Design the fork that carries a turning servo in a walking robot's hip; the ankle uses it too. The robot weighs 1.5 kg and we need 800 forks a year.

Datum: the servo's axis; x back, z up, with the servo's middle halfway between the fork's sides.

- Horn face 20 mm from the middle, four M2 threads on a 16 mm circle, one of them straight above the axis.
- On the other side a 7.8 mm journal, with room for an ear from 19.6 to 21.9 mm.
- The servo hangs tail down and is 32 mm wide across its rails, which run from 4 to 33 mm below the axis. It swings 120° forward and 45° back.
- In the ankle x points outward. There the servo's tail lies along x, and swings 18° up and 45° down.
- The next bracket sits on top at z = 27. Four M2 screws come down through it, on a 12 mm square centred at x = 11.
- Torque up to 1.8 N m.
- A 2.5 mm lead may need tying to either side.

A U of 1.5 mm 5052-H32, 40 mm inside, holds the servo on both sides. It is laser cut and folded, and its pivot holes are drilled after folding so that they line up.

The forward swing decides where the web goes. At 120° the servo's rail rises in front of the axis. The web therefore runs from x = -3 to 23.5; at its front edge the rail passes 20 mm up, under an inner face at 25.5. A web of the same length centred on the axis would be hit, because the rail stands 26 mm up at its front edge. The ankle decides how far back the web may reach: with the tail 18° up, the rail stands 24.5 mm up at the web's rear edge, 1 mm under the inner face.

Both ears have the full hole pattern, so either can face the horn. The top screws enter clinch nuts in the web, so nothing has to be held inside the fork. At 1.8 N m each pulls 1800 / (2 x 12) = 75 N, or 36 MPa in an M2 thread.

Two slots in each ear take a cable tie.

The model, in build123d:

```python
"""Yoke."""

import math
from build123d import *

SHEET = 1.5
M2_CLEAR = 2.2
CLINCH_HOLE = 4.2
TIE_SLOT = (3.6, 1.6)
TIE_PITCH = 7
HORN_Z = 20
HORN_CIRCLE = 16
PIVOT_HOLE = 8
YOKE_IN = 2 * HORN_Z
BOLT_SQUARE = 12  # the four screws between a bracket and its yoke
YOKE_WEB, YOKE_OFFSET, YOKE_TIE = 27, 11, 18.5


def outline(rounds):
    """A face inside tangents drawn anticlockwise from round to round: (x, y, radius), hollow if negative, a corner if 0."""
    lines, edges = [], []
    for (x0, y0, r0), (x1, y1, r1) in zip(rounds, rounds[1:] + rounds[:1]):
        a = math.atan2(y1 - y0, x1 - x0) - math.acos((r0 - r1) / math.hypot(x1 - x0, y1 - y0))
        out = Vector(math.cos(a), math.sin(a))
        lines.append((Vector(x0, y0) + out * r0, Vector(x1, y1) + out * r1))
    for (start, end), (onward, _) in zip(lines, lines[1:] + lines[:1]):
        edges.append(Edge.make_line(start, end))
        if (onward - end).length > 1e-6:
            edges.append(Edge.make_tangent_arc(end, end - start, onward))
    return Face(Wire(edges))


def bend(start, end, inward, angle=90, t=SHEET):
    """The bend that begins at the edge start-end of a sheet's outer face; the sheet lies left of it, seen from inside."""
    start, end, inward = Vector(start), Vector(end), Vector(inward)
    section = Face(Wire.make_polygon([start, end, end + inward * t, start + inward * t]))
    return Solid.revolve(section, angle, Axis(start + inward * 2 * t, start - end))


def root(web_z):
    """Where a flange's flat begins, over a web whose outer face is at web_z."""
    return web_z - math.copysign(2 * SHEET, web_z)


def channel(ear, x0, x1, inside, web_z, rear_ear=None):
    """A U along x from x0 to x1: the web's outer face at web_z, and two ears, drawn in x and z, inside apart."""
    flat, up = inside / 2 - SHEET, -math.copysign(1, web_z)
    with BuildPart() as folded:
        with BuildSketch(Plane.XY.offset(web_z)):
            with Locations(((x0 + x1) / 2, 0)):
                Rectangle(x1 - x0, 2 * flat)
        extrude(amount=up * SHEET)
        add(bend((x0, -up * flat, web_z), (x1, -up * flat, web_z), (0, 0, up)))
        mirror(about=Plane.XZ)
        extrude(Plane.XZ.offset(inside / 2) * ear, SHEET, dir=(0, -1, 0))
        extrude(Plane.XZ.offset(-inside / 2) * (rear_ear or ear), SHEET, dir=(0, 1, 0))
    return folded.part


def holes(plane, points, d, deep=100):
    """Drills along the plane's normal, deep to either side of it."""
    with BuildSketch(plane) as drilled:
        with Locations(*points):
            Circle(d / 2)
    extrude(drilled.sketch, deep, both=True, mode=Mode.SUBTRACT)


def slots(plane, points, size=TIE_SLOT, angle=90, deep=100):
    """Cuts round-ended slots along the plane's normal."""
    with BuildSketch(plane) as cut:
        with Locations(*points):
            SlotOverall(*size, rotation=angle)
    extrude(cut.sketch, deep, both=True, mode=Mode.SUBTRACT)


def horn_holes(x=0, y=0, turn=0):
    return [(x + HORN_CIRCLE / 2 * math.cos(a), y + HORN_CIRCLE / 2 * math.sin(a)) for a in (math.radians(turn + 90 * k) for k in range(4))]


def pivot(plane, x=0, y=0, turn=0):
    """An ear's holes: it takes either the servo's horn or the idler cap."""
    holes(plane, [(x, y)], PIVOT_HOLE)
    holes(plane, horn_holes(x, y, turn), M2_CLEAR)


def grid(x, y, wide, high):
    return [(x + i * wide / 2, y + j * high / 2) for i in (-1, 1) for j in (-1, 1)]


YOKE_BOLTS = grid(YOKE_OFFSET, 0, BOLT_SQUARE, BOLT_SQUARE)

x0, x1, z = -3, 23.5, root(YOKE_WEB)
ear = outline([(x1, z, 0), (x0, z, 0), (x0 - 5, 22.5, -5), (0, 0, 11), (8, 1, 4.3), (12.7, 8.3, -2.2), (17, 13, 3.3), (x1 - 8, 19, 8)])
with BuildPart() as yoke:
    add(channel(ear, x0, x1, YOKE_IN, YOKE_WEB))
    pivot(Plane.XZ)
    slots(Plane.XZ, [(YOKE_OFFSET + way * TIE_PITCH / 2, YOKE_TIE) for way in (-1, 1)])
    holes(Plane.XY, YOKE_BOLTS, CLINCH_HOLE)

result = yoke.part
```
